This is the first segment of a powered prosthetic finger. From the knuckle axle, with x toward the fingertip and y toward the palm, the axle is a 3.96 mm sleeve, 15.3 mm long, with a screw head at each end. The knuckle is 8 mm wide, 10.5 mm at its hub; its front slopes from (4.5, 3.6) to (10.2, −2.5) when the finger is straight. A 3 mm pin sits fast at (35, 0) and carries a fingertip 10 mm wide, whose return spring rests a leg on this segment's back. A 2.5 × 14 mm drive pin at (12.4, 9) pulls 150 N toward the wrist; when the finger is pushed shut it must run free through (16.2, 8) to (19.7, 6). Its 4 mm links and 7 mm rod lie on y = 11.5, and a 2.5 mm coupling bar runs inside. A 50 N backward knock on the fingertip must bypass the drive. Neighbouring fingers are 19.5 mm away; 800 a year.

Links, rod and coupling bar all run inside, so the segment is a tube with many rooms. Moulding in PA6-GF30 gives these with one core from each end, meeting at x = 22.5. The pivots are reamed in line afterwards: 4 mm for the axle, 2.97 mm to grip the middle joint's pin.

The drive pin lies in a curved slot 2.65 mm wide. The pull seats it in the near end, with 2.6 mm of nylon behind it, and the palm side squares up into two lugs there to give that strap its height. The rest of the slot is the free run for a finger pushed shut.

Two ledges inside match the knuckle's sloping front. They stop the straight finger, so a backward knock goes into the knuckle and not the drive.

Recesses leave 15 mm of width under the axle's screw heads. The 15.3 mm sleeve takes the screws' clamping, and the segment turns freely.

The model, in CadQuery:

```python
"""Short proximal."""

import math
import cadquery as cq

SHORT_LINK = 35
SLOT = ((12.4, 9), (16.2, 8), (19.7, 6))  # the rod's pull seats the drive pin in its first end
DRIVE_PIN_D = 2.5
LUG_X, LUG_Y, LUG_FULLNESS = 8.5, 12.8, 5  # 8.5 mm2 of strap a side: 30 MPa at the 150 N stall in the power grip, 39 fully shut
DIMPLE, DIMPLE_D = (-6.8, 1), 2.2  # in each flank of the proximal link, from the middle joint
AXLE_D = 4
PIP_SEAT = 2.97
AXLE_RECESS_D = 5.6
DRAFT = math.tan(math.radians(1))
SEAT_X = -5.2  # the knuckle's foot stands on the palm's frame here
KNUCKLE = [(SEAT_X + 5 * DRAFT, 5), (-2.5, 5, 4), (4.5, 3.6, 4), (10.2, -2.5, 4), (9.6, -9.8, 4.5), (SEAT_X - 12 * DRAFT, -12)]
PIP_W = 15
LEDGE_X, LEDGE_Y = (6, 15.5), (-3.9, 1.5)  # the straight finger rests on its knuckle by two ledges, so that a knock bypasses the drive
FORK_W = 4
ROD_D = 7


def outline(points, grow=0, plane="XY", start=0):
    """A closed wire through corners (x, y) or (x, y, radius), grown outward if asked."""
    corners = [cq.Vector(*p[:2]) for p in points]
    if sum(a.cross(b).z for a, b in zip(corners, corners[1:] + corners[:1])) < 0:
        return outline(points[::-1], grow, plane, start)
    turns = []
    for before, corner, after, given in zip(corners[-1:] + corners, corners, corners[1:] + corners, points):
        come, go = (corner - before).normalized(), (after - corner).normalized()
        half = math.atan2(come.cross(go).z, come.dot(go)) / 2
        out = (come + go).normalized().cross(cq.Vector(0, 0, 1))
        corner = corner + out * (grow / math.cos(half))
        radius = math.copysign(given[2], half) + grow if len(given) == 3 else 0
        reach = radius * math.tan(half)
        turns.append([corner - come * reach, corner - out * (radius * (1 / math.cos(half) - 1)), corner + go * reach] if radius else [corner])
    path = cq.Workplane(plane).workplane(offset=start).moveTo(turns[0][0].x, turns[0][0].y)
    for this, following in zip(turns, turns[1:] + turns):
        if len(this) == 3:
            path = path.threePointArc(this[1], this[2])
        path = path.lineTo(following[0].x, following[0].y)
    return path.close()


def rectangle(x, y0, y1, z0, z1, radius=0):
    """A wire across X."""
    corners = ((y0, z0), (y1, z0), (y1, z1), (y0, z1))
    return outline([(y, z, radius) if radius else (y, z) for y, z in corners], plane="YZ", start=x).val()


def boss(place, d, start, end):
    return cq.Workplane("XY", origin=(*place, start)).circle(d / 2).extrude(end - start)


def tunnel(rows):
    """A drafted core along X through rows (x, y0, y1, half width, corner radius)."""
    wires = [rectangle(x, y0, y1, -half, half, radius) for x, y0, y1, half, radius in rows]
    return cq.Workplane(obj=cq.Solid.makeLoft(wires, True))


def even(rows, count, sizes):
    """Rows at even steps, on curves through the given ones that never overshoot."""
    steps = [math.hypot(b[0] - a[0], max(abs(v - u) for u, v in zip(a[1:sizes], b[1:sizes]))) for a, b in zip(rows, rows[1:])]
    rates = [[(v - u) / h for u, v in zip(a, b)] for a, b, h in zip(rows, rows[1:], steps)]
    slopes = [rates[0], *([2 * p * q / (p + q) if p * q > 0 else 0 for p, q in zip(a, b)] for a, b in zip(rates, rates[1:])), rates[-1]]
    out = []
    for i in range(count):
        s, k = i * sum(steps) / (count - 1), 0
        while k < len(steps) - 1 and s > steps[k]:
            s, k = s - steps[k], k + 1
        t, h = s / steps[k], steps[k]
        out.append([(1 + 2 * t) * (1 - t) ** 2 * a + t * (1 - t) ** 2 * h * p + t * t * (3 - 2 * t) * b + t * t * (t - 1) * h * q
                    for a, b, p, q in zip(rows[k], rows[k + 1], slopes[k], slopes[k + 1])])
    return out


def oval(below, above, count):
    """Points (u, v) round a unit section; fullness 2 is a circle and 6 nearly a square, below and above u = 0."""
    for k in range(count):
        angle = math.radians(180 + 360 * (k + 0.5) / count)
        u, v = math.cos(angle), math.sin(angle)
        full = above if u > 0 else below
        size = (abs(u) ** full + abs(v) ** full) ** (1 / full)
        yield u / size, v / size


def section(x, y0, y1, half, below, above, count=20):
    return [cq.Vector(x, (y0 + y1 + u * (y1 - y0)) / 2, v * half) for u, v in oval(below, above, count)]


def hoop(ring):
    """Two splines that close smoothly through the points."""
    count, edges = len(ring), []
    for first, last in ((0, count // 2), (count // 2, count)):
        ways = [((ring[(k + 1) % count] - ring[k - 1]) * 8 - (ring[(k + 2) % count] - ring[k - 2])) * (1 / 12)
                for k in (first, last % count)]
        edges.append(cq.Edge.makeSpline([ring[k % count] for k in range(first, last + 1)], tangents=ways,
                                        parameters=[float(k) for k in range(last - first + 1)], scale=False))
    return cq.Wire.assembleEdges(edges)


def limb(rows, count):
    """A body that is symmetric about z = 0, through rows (x, y0, y1, half width, fullness below, fullness above)."""
    return cq.Workplane(obj=cq.Solid.makeLoft([hoop(section(*row)) for row in even(rows, count, 4)]))


def proximal_cores(length):
    """The rooms for knuckle, cross link, folding link and rod, and for the distal link; they meet inside the link and leave the two ledges."""
    meet, (low, high) = 22.5, LEDGE_Y
    rear = tunnel([(-8, -9.2, 7.2, 5.55, 1), (6, -9, 7, 5.4, 1), (11.6, -6.7, 5.4, 4.4, 2.6), (meet, -5.5, 5.2, 3.6, 2.6)])
    channel = tunnel([(-8, 2, 15.4, ROD_D / 2 + 0.5, 0.5), (11, 2.25, 15.15, ROD_D / 2 + 0.15, 0.5), (12.1, 2.27, 15.13, ROD_D / 2 - 0.3, 0.5),
                      (13.3, 2.3, 15.1, FORK_W / 2 + 0.25, 0.5), (meet, 2.4, 15, FORK_W / 2 + 0.15, 0.5)])
    front = tunnel([(meet, -5.5, 6.4, 3.6, 2.6), (length - 9.8, -5.6, 7.2, 4.5, 1.6), (length - 7.2, -5.65, 7.4, 5.2, 2.2), (length - 5.5, -5.7, 7.5, 5.22, 2.2),
                    (length - 4, -8, 8, 5.24, 1), (length + 8, -8.2, 8.2, 5.36, 1)])
    ledge = tunnel([(LEDGE_X[0], low, high, 2.3, 0.3), (meet + 1, low - 0.2, high + 0.2, 2.5, 0.3)])
    ledges = (
        ledge.translate((0, 0, 4))
        .union(ledge.translate((0, 0, -4)))
        .cut(outline(KNUCKLE, 0.02, start=-7).extrude(14))
    )
    # of the front core: they end the ledges
    prongs = ledges.intersect(tunnel([(LEDGE_X[1], -5.3, 5, 3.4, 2.6), (meet + 0.5, -5.4, 5.1, 3.5, 2.6)]))
    # in the edge of the link's palm side
    scallop = [
        cq.Workplane(obj=cq.Solid.makeLoft([rectangle(x, 5 - more, 13 + more, 0, side * half) for x, half, more in
                     ((length - 10.8, 1, 0), (length - 10.2, 2.6, 0.02), (length - 9, 3.8, 0.04), (length - 7, 4.6, 0.07), (length + 8, 4.8, 0.3))], True))
        for side in (1, -1)
    ]
    front = front.union(prongs).union(scallop[0].union(scallop[1]))
    return rear.union(channel).cut(ledges).add(front)


length = SHORT_LINK

rows = [(-6, -9.5, 10, 8.5, 3, 2.3), (2, -9, 10.5, 8.7, 3, 2.6), (13, -8.2, LUG_Y, 7.9, 3, LUG_FULLNESS), (length - 13, -7.4, 10.9, 6.7, 3, 2.9), (length - 7, -7.7, 9.6, 7.4, 3, 2.3),
        (length - 1, -9, 9, PIP_W / 2 + 0.2, 3, 2.3), (length + 6, -9, 9, PIP_W / 2 - 0.1, 3, 2.3)]
side = [(-4.6, -4.2, 4), (10.2, -5.6, 1), (11.6, -10), (length - 6, -10), (length - 5.6, -4.3, 1), (length + 4.3, -4.3, 4.2), (length + 4.3, 4.2, 4.2),
        (length - 8, 4.2, 1.5), (length - 10, 14), (LUG_X, 14), (LUG_X, 4.4, 3), (-4.6, 4.4, 4)]
lug = [(8, 9.5), (LUG_X, 9.5), (LUG_X + 0.2, LUG_Y - 0.1, 2.4), (13, LUG_Y + 0.2), (13, 15), (8, 15)]
slot = (
    cq.Workplane("XY", origin=(0, 0, -10))
    .moveTo(*SLOT[0])
    .threePointArc(SLOT[1], SLOT[2])
    .offset2D((DRIVE_PIN_D + 0.15) / 2)
    .extrude(20)
)

part = (
    limb(rows, 12)
    .intersect(outline(side, start=-10).extrude(20))
    .cut(outline(lug, start=-10).extrude(20))
    .cut(slot)
)
for way in (1, -1):
    part = part.cut(boss((0, 0), AXLE_RECESS_D, way * 7.5, way * 10))
    part = part.cut(boss((length + DIMPLE[0], DIMPLE[1]), DIMPLE_D, way * (PIP_W / 2 - 0.8), way * 10))
part = part.cut(proximal_cores(length))
part = part.cut(boss((0, 0), AXLE_D, -10, 10))
part = part.cut(boss((length, 0), PIP_SEAT, -10, 10))

result = part
```
